Needed: a long neck for a toy dinosaur, 100,000 a year. It joins head and body, both by hand with up to 35 N, and has to be light, since weight up front makes the toy tip.

Datum: the foot of the plug on the body's brow; positions are rearward and up, in mm. The plug points forward, 50° above level. It is a hexagon of 4.4 across flats, corners across the body, from 1.0 to 4.6 along its axis, over a flange of 6 × 5.8 × 1. The brow is a cylinder of radius 13, centred on the plug's axis.

The head's socket has its mouth's centre at 3.9 rearward, 38.8 up. Its axis leans 12° to the rear. It takes 4.2 lengthwise by 4.0 across, 4.8 deep.

A panel tray, 32 wide, swings up from behind; its edge should stop on the neck at 1.8 rearward, 13.4 up. The chest piece lies 5.0 below the datum, from 8.2 forward.

A solid neck this long would be heavy and would sink in the mould, so above its foot it is a channel: 1.0 to 1.6 mm of ABS in front and at the sides, open behind. The open side also lets the core out, and the whole neck is drawn along the plug's axis without a slide.

Seven stepped segments take it from about 12 wide at the root to about 5 at the top. It is thickest where a pull on the head bends it most. The tops of the second and third segments are 8.85 and 8.15 deep, which puts their rear edges at 1.8 rearward, where the tray's edge should stop. With 0.25 less they would stand at 1.5, and the tray would swing about 2° too far.

At the foot a saddle follows the brow's curve and keeps the neck from rocking on its one plug. A pocket clears the flange. A boss 7.4 across carries the hexagon socket, which grips on three ribs, and a thin web ties it to both sides. A solid block would leave 3 to 4 mm of ABS beside and in front of the socket, which would sink and put weight up front. So the foot is cored round the boss, from the saddle along the plug's axis, and keeps 1.0 to 1.5 mm of outer wall. A gusset strengthens the front of the root and ends just above the chest piece. It is cored the same way, and the chest piece hides the opening.

The top carries a tenon of 4.2 × 4.0, 4.5 long, chamfered to enter the head.

The model, in FreeCAD:

```python
"""Neck. Drawn from the brief's datum: Z along the plug, here called the stud, X across.

The places below are in the body's frame, X rearward and Y up, where that datum lies at (-19.06, 3.81).
"""

import math
import FreeCAD as App
import Part
from FreeCAD import Vector

RIB_DRAFT = 0.6
WALL = 1.3
GRIP = 0.03  # the kit's push fits are so much tight: 15 to 35 N on or off, so that hands part them for its other builds
RIB, RIB_HEIGHT, SOCKET_CORNER = 1.6, 0.06, 0.4  # a socket grips on ribs only, and its round corners stay clear
LEAD = 0.3  # lead-in chamfers
HEX, HEX_LENGTH = 4.4, 3.6  # the kit's hexagon plug, across flats, and its length
BOSS_R = 3.7
COLLAR = 1.0
STUD_FLANGE = 6.0
FLANK = 14.4  # seam to flank
NOSE_X = -23.7
BROW_R = 13.0
BROW_CORNER = (NOSE_X, 7.8)
ROOF_END = (23.3, 4.5)
NECK_STUD_ANGLE = 50  # above the forward direction
NECK_ROOT = (-24.0, -2.8)
NECK_RINGS = [  # top of each segment: front X, Y, tilt, depth, half width, corner chamfer
    (-25.6, 4.8, 14, 9.2, 5.9, 2.1),
    (-26.0, 13.0, 10, 8.85, 5.4, 1.8),  # the tray stops on the rear edge between this top and the next
    (-25.4, 20.4, 3, 8.15, 4.9, 1.6),
    (-23.8, 26.6, -7, 7.1, 4.3, 1.5),
    (-21.9, 31.6, -13, 5.9, 3.7, 1.6),
    (-20.4, 36.6, -14, 6.0, 3.2, 1.6),
    (-18.3, 40.3, -12, 5.7, 2.6, 0.5)]
FRONT_WALL = 1.0
NECK_LEDGE, NECK_DRAFT = 0.5, 1.5
GUSSET, GUSSET_HALF = [(-24.6, 3.6), (-27.7, -0.9), NECK_ROOT], 2.1
HEAD, HEAD_ANGLE = (-21.3, 44.4), -12  # the head's own origin, from which HEAD_BASE and TENON_X count, and its lean
HEAD_BASE = -0.5
TENON_X = (4.3, 8.5)
TENON_WIDTH = 4.0
TENON_LENGTH = 4.5


def polar(origin, distance, angle):
    return (origin[0] + distance * math.cos(math.radians(angle)), origin[1] + distance * math.sin(math.radians(angle)))


def bearing(a, b):
    return math.degrees(math.atan2(b[1] - a[1], b[0] - a[0]))


def seat(point, angle):
    """A stud's seat in the seam: Z points out of the wall, X across the body."""
    x_dir = Vector(0, 0, 1)
    z_dir = Vector(*polar((0, 0), 1, angle), 0)
    return App.Placement(Vector(*point, 0), App.Rotation(x_dir, z_dir.cross(x_dir), z_dir, "ZXY"))


def upright(point, angle=0):
    """Places a piece that is drawn with Z up in the body's middle plane."""
    return App.Placement(Vector(*point, 0), App.Rotation(Vector(0, 0, 1), angle) * App.Rotation(Vector(1, 0, 0), -90))


ROOF_ANGLE = bearing(BROW_CORNER, ROOF_END)
BROW = polar(BROW_CORNER, BROW_R / math.sin(math.radians(45 + ROOF_ANGLE / 2)), ROOF_ANGLE / 2 - 45)
NECK_SEAT = seat(polar(BROW, BROW_R, 180 - NECK_STUD_ANGLE), 180 - NECK_STUD_ANGLE)
HEAD_PLACE = upright(HEAD, HEAD_ANGLE)


def rectangle(x, y, length, width, z):
    """A rectangle about (x, y) at height z."""
    a, b = length / 2, width / 2
    points = [Vector(x - a, y - b, z), Vector(x + a, y - b, z), Vector(x + a, y + b, z), Vector(x - a, y + b, z)]
    return Part.makePolygon(points + points[:1])


def drafted_block(x, y, length, width, z, height):
    """A block that narrows from z on, upward or, with a negative height, downward."""
    inset = 2 * abs(height) * math.tan(math.radians(RIB_DRAFT))
    return Part.makeLoft([rectangle(x, y, length, width, z),
                          rectangle(x, y, length - inset, width - inset, z + height)], True, True)


def hexagon(inradius, z, corner=0):
    """A hexagon with corners on X, sharp or rounded."""
    reach = (inradius - corner) / math.cos(math.radians(30))
    centres = [polar((0, 0), reach, 60 * i) for i in range(7)]
    if not corner:
        points = [Vector(*c, z) for c in centres[:6]]
        return Part.makePolygon(points + points[:1])
    edges = []
    for i in range(6):
        start, middle, end = [Vector(*polar(centres[i], corner, 60 * i + a), z) for a in (-30, 0, 30)]
        following = Vector(*polar(centres[i + 1], corner, 60 * i + 30), z)
        edges += [Part.Arc(start, middle, end).toShape(), Part.LineSegment(end, following).toShape()]
    return Part.Wire(edges)


def hex_socket(depth=HEX_LENGTH + 0.3):
    """The room of the kit's hexagon socket, from its mouth at z = 0 along -Z, corners on X; every other flat has a rib."""
    inset = depth * math.tan(math.radians(RIB_DRAFT))
    socket = Part.makeLoft([hexagon(HEX / 2 + RIB_HEIGHT, 0, SOCKET_CORNER),
                            hexagon(HEX / 2 + RIB_HEIGHT - inset, -depth, SOCKET_CORNER - inset)], True, True)
    for angle in (30, 150, 270):
        rib = Part.makeBox(1, RIB, depth, Vector(HEX / 2 - 0.5, -RIB / 2, -depth))
        socket = socket.cut(rib.rotated(Vector(0, 0, 0), Vector(0, 0, 1), angle))
    grip = Part.makeLoft([hexagon((HEX - GRIP) / 2, 0), hexagon((HEX - GRIP) / 2 - inset, -depth)], True, True)
    lead = Part.makeLoft([hexagon(HEX / 2 + LEAD, 0), hexagon(HEX / 2 - LEAD, -2 * LEAD)], True, True)
    return socket.fuse(grip).fuse(lead).removeSplitter()


def post(at, radius, root_z, tip_z, draft=RIB_DRAFT):
    """A drafted round post with that radius at its tip."""
    radii = (radius + abs(tip_z - root_z) * math.tan(math.radians(draft)), radius)
    return Part.makeCone(*(radii if tip_z > root_z else radii[::-1]), abs(tip_z - root_z), Vector(*at, min(root_z, tip_z)))


def ring_plane(x, y, tilt):
    """A cross plane of the neck in the neck's own frame: X rearward from the front face, Y across."""
    return NECK_SEAT.inverse() * upright((x, y), tilt)


def neck_section(plane, front, rear, half, corner):
    """Chamfered toward the front, and widening toward the rear for draft."""
    wide = half + (rear - front - corner) * math.tan(math.radians(NECK_DRAFT))
    side = [(front, half - corner), (front + corner, half), (rear, wide)]
    points = [plane.multVec(Vector(x, y, 0)) for x, y in [(x, -y) for x, y in side] + side[::-1]]
    return Part.makePolygon(points + points[:1])


def neck_hollow(wall):
    """The neck is open behind, and below at its saddle."""
    tilt, depth = NECK_RINGS[0][2:4]
    rings = [(*polar(NECK_ROOT, -NECK_LEDGE, tilt), tilt, depth), *NECK_RINGS]
    return Part.makeLoft([
        neck_section(ring_plane(*ring[:3]), NECK_LEDGE + wall, ring[3] + 4, upper[4] - wall, upper[5] - wall / 2 * (upper[5] > 1))
        for ring, upper in zip(rings, NECK_RINGS + NECK_RINGS[-1:])], True, True)


def neck_channel():
    """The hollow, less a cored boss for the stud's socket and the web that ties it to both sides."""
    boss = drafted_block(0, 0, 30, WALL, 20, -30)  # the web thins to 0.9 at the saddle
    boss = boss.fuse(post((0, 0), BOSS_R, 20, COLLAR))
    boss = boss.cut(post((0, 0), HEX / 2 - 0.3, 0, 20))
    channel = neck_hollow(FRONT_WALL).cut(boss)
    # the gusset is cored from below
    core = drafted_block(0, -7.25, 2 * (GUSSET_HALF - FRONT_WALL), 5.5, -3, 3 + COLLAR)
    return channel.fuse(core).removeSplitter()


body_frame = NECK_SEAT.inverse()
head_frame = body_frame * HEAD_PLACE
segments = []
lower = ring_plane(*polar(NECK_ROOT, -NECK_LEDGE, NECK_RINGS[0][2]), NECK_RINGS[0][2]), NECK_RINGS[0][3]
for x, y, tilt, depth, half, corner in NECK_RINGS:
    plane = ring_plane(x, y, tilt)
    segments.append(Part.makeLoft([neck_section(lower[0], NECK_LEDGE, lower[1], half + 0.1, corner),
                                   neck_section(plane, 0, depth, half, corner)], True, True))
    lower = plane, depth
x0, x1 = TENON_X
head_base = head_frame * App.Placement(Vector(0, 0, HEAD_BASE), App.Rotation())
segments.append(Part.makeLoft([neck_section(plane, 0, depth, half, corner),
                               neck_section(head_base, x0 - 0.6, x1, half - 0.1, corner)], True, True))

tenon = drafted_block((x0 + x1) / 2, 0, x1 - x0, TENON_WIDTH, HEAD_BASE, TENON_LENGTH)
tip = [e for e in tenon.Edges if e.CenterOfMass.z > HEAD_BASE + TENON_LENGTH - 0.01]
tenon = tenon.makeChamfer(LEAD, tip).transformed(head_frame.toMatrix())

gusset = Part.Face(Part.makePolygon([Vector(x, y, -GUSSET_HALF) for x, y in GUSSET + GUSSET[:1]]))
gusset = gusset.extrude(Vector(0, 0, 2 * GUSSET_HALF)).transformed(body_frame.toMatrix())

neck = segments[0]
for piece in segments[1:] + [tenon, gusset]:
    neck = neck.fuse(piece)
neck = neck.removeSplitter()

# saddle on the body's brow, room for the stud's flange, channel and socket
saddle = Part.makeCylinder(BROW_R + 0.05, 2 * FLANK, Vector(*BROW, -FLANK))
neck = neck.cut(saddle.transformed(body_frame.toMatrix()))
length, width = STUD_FLANGE + 0.4, STUD_FLANGE + 0.2
neck = neck.cut(Part.makeBox(length, width, 3, Vector(-length / 2, -width / 2, COLLAR - 3)))
neck = neck.cut(neck_channel())
socket_place = App.Placement(Vector(0, 0, COLLAR), App.Rotation(Vector(1, 0, 0), 180))
neck = neck.cut(hex_socket().transformed(socket_place.toMatrix()))

result = neck.removeSplitter()
Part.show(result)
```
